- Joins a vertical shaft to two upright cheeks that carry a tilting body. Datum: on the shaft's axis, level with the cheeks' lower edges. Y runs from cheek to cheek.
- Shaft: 10 mm, ending 13 mm above the datum. A flat, 6 mm long and 0.5 deep, faces +X at z = 8.
- Cheeks: 38 mm wide, inner faces at y = ±32. Seen from outside, each has 4.5 mm holes at (−12, 4.5) and (12, 11.5), and slip holes for 3 mm dowels at (−12, 11.5) and (12, 4.5).
- The cheeks must come off and return to the same place.
- Load: 15 N m about X or Y, from a pivot 91 mm above the datum.
- The part must lift off the shaft for service.
- Dry room; 60 a year.

The cheeks fix the main block at 38 × 64 mm; I make it 16 mm high to hold two rows of fixings. It is milled from 6061.

A longer socket lowers the side forces that 15 N m puts on the shaft. A jaw piece, 28 × 20 mm, reaches 18 mm below the block, so the socket is 31 mm deep. A 1.5 mm slit runs 17 mm up the jaws, and two M4 screws at 9.5 mm from the axis draw them shut. That grips without marking the shaft, and it opens again. An M4 set screw on the flat fixes the angle.

The dowels are pressed in here, in 2.98 mm holes, so they stay put when a cheek comes off. They locate; M4 screws in 10 mm threads clamp. If one cheek's dowels took its 7.5 N m alone, 25 mm apart, each would see 300 N, or 42 MPa in shear.

CAD program (OpenSCAD, mm):

```openscad
// Yoke base.

$fn = 96;

COARSE = 0.7;  // M4
CLEAR = 4.5;   // M4
CHEEK_THREAD = 10;
LEAD_IN = 0.4;
SHAFT_D = 10;
CHEEK_W = 38;
CHEEK_Y = 32;
YOKE_H = 16;
YOKE_SOCKET = 31;
YOKE_SET_Z = 8;
// the clamp on the yaw shaft
JAW_L = 28;
JAW_W = 20;
JAW_H = 18;
SLIT_W = 1.5;
SLIT_DEPTH = 17;
PINCH_X = 9.5;
PINCH_DOWN = 12;
YOKE_HOLE = 16;
YOKE_HOLE_Y = 20.5;
// across, above the foot of a cheek
CHEEK_SCREWS = [[-12, 4.5], [12, 11.5]];
CHEEK_PINS = [[-12, 11.5], [12, 4.5]];
DOWEL_SEAT = 2.98;
DOWEL_HOLE = 7.5;
eps = 0.01;

// A hole down from z = 0.
module hole(diameter, depth) {
    translate([0, 0, -depth])
        cylinder(d = diameter, h = depth + eps);
}

// A blind thread, drilled three pitches deeper.
module tapped_hole(size, depth) {
    hole(size, depth);
    hole(size - COARSE, depth + 3 * COARSE);
}

// A bore with a lead-in.
module seat(diameter, depth) {
    r = diameter / 2;
    rotate_extrude()
        polygon([
            [0, -depth],
            [r, -depth],
            [r, -LEAD_IN],
            [r + LEAD_IN + eps, eps],
            [0, eps]
        ]);
}

difference() {
    union() {
        translate([-CHEEK_W / 2, -CHEEK_Y, 0])
            cube([CHEEK_W, 2 * CHEEK_Y, YOKE_H]);
        translate([-JAW_L / 2, -JAW_W / 2, -JAW_H])
            cube([JAW_L, JAW_W, JAW_H + 1]);
    }

    translate([0, 0, -JAW_H])
        rotate([180, 0, 0])
            seat(SHAFT_D, YOKE_SOCKET);

    translate([-JAW_L / 2 - eps, -SLIT_W / 2, -JAW_H - eps])
        cube([JAW_L + 2 * eps, SLIT_W, SLIT_DEPTH + eps]);

    // two M4 draw the jaws shut
    for (x = [-PINCH_X, PINCH_X]) {
        translate([x, -JAW_W / 2, -PINCH_DOWN])
            rotate([90, 0, 0])
                hole(CLEAR, JAW_W / 2);
        translate([x, JAW_W / 2, -PINCH_DOWN])
            rotate([-90, 0, 0])
                hole(4, JAW_W / 2);
    }

    for (y = [-YOKE_HOLE_Y, YOKE_HOLE_Y])
        translate([0, y, -eps])
            cylinder(d = YOKE_HOLE, h = YOKE_H + 2 * eps);

    translate([CHEEK_W / 2, 0, YOKE_SET_Z])
        rotate([0, 90, 0])
            hole(4, CHEEK_W / 2);  // M4

    for (turn = [0, 180])
        rotate([0, 0, turn]) {
            for (p = CHEEK_SCREWS)
                translate([p[0], -CHEEK_Y, p[1]])
                    rotate([90, 0, 0])
                        tapped_hole(4, CHEEK_THREAD);
            for (p = CHEEK_PINS)
                translate([p[0], -CHEEK_Y, p[1]])
                    rotate([90, 0, 0])
                        seat(DOWEL_SEAT, DOWEL_HOLE);
        }
}
```
